An arch behind a vehicle's electrical cabinet carries a navigation scanner high above the roof. This is the arch's lowest member, which fixes it to the cabinet. y is from the vehicle's middle, z from the ground, x rearward from the cabinet's rear face; mm.

- The cabinet's rear wall has M6 threads at y = ±150 and ±450, z = 1,660.
- The arch's two cheeks are plates with inner faces at y = ±552. Their lower edges lie at z = 1,617, from x = 25 to 235.
- Two upright ties, 6 thick, stand on it at y = ±(526 to 532), x = 155 to 229, and link the arch to a panel behind.
- Below it, a battery connector reaches up to z = 1,565.
- The scanner weighs 2.4 kg and sits 1,460 above it; it must not sway.
- 20 a year.

The scanner is light, so stiffness matters more than strength. The base has to hold both cheeks square and pass the arch's sway to the cabinet and the ties.

An angle does this in one piece. I laser-cut it from 4 mm S235 and bend it once, with a 4 mm inside radius. It is 1,104 mm long, which just fills the space between the cheeks, so they are welded to its ends.

The upright flange is 70 mm high and lies against the cabinet. Its four 6.6 mm holes are 43 mm above the underside, well clear of the bend, and a key reaches them from behind. The level flange is 235 mm deep, reaches the rear end of the cheeks' feet, and gives the ties a flat seat. It stays 52 mm above the battery connector.

It is powder coated after the arch is welded.

The part in CadQuery (millimetres):

```python
"""Arch base. The cabinet's rear face is at x = -1435 here, not at 0; y and z are as in the brief."""

import cadquery as cq

CLEAR = {3: 3.2, 4: 4.5, 5: 5.5, 6: 6.6, 8: 9, 10: 11, 12: 13.5}
HEAVY = 8
CAB_REAR = -1435
ARCH_Y = 560
ARCH_Z = 1617
ARCH_RIM = [(-1410, ARCH_Z), (-1200, ARCH_Z), (-1200, 1865, 60), (-1448, 2238, 20), (-1608, 2242, 32), (-1405, 1810, 300)]
ARCH_BOLTS = [(y, 1660) for y in (-450, -150, 150, 450)]
PED_T = 4

base = (
    cq.Workplane("XZ")
    .moveTo(CAB_REAR, ARCH_Z + 70)
    .lineTo(CAB_REAR, ARCH_Z + 2 * PED_T)
    .tangentArcPoint((2 * PED_T, -2 * PED_T))
    .lineTo(ARCH_RIM[1][0], ARCH_Z)
    .lineTo(ARCH_RIM[1][0], ARCH_Z + PED_T)
    .lineTo(CAB_REAR + 2 * PED_T, ARCH_Z + PED_T)
    .tangentArcPoint((-PED_T, PED_T))
    .lineTo(CAB_REAR + PED_T, ARCH_Z + 70)
    .close()
    .extrude(ARCH_Y - HEAVY, both=True)
)

holes = (
    cq.Workplane("YZ", origin=(CAB_REAR, 0, 0))
    .pushPoints(ARCH_BOLTS)
    .circle(CLEAR[6] / 2)
    .extrude(PED_T)
)

result = base.cut(holes)
```
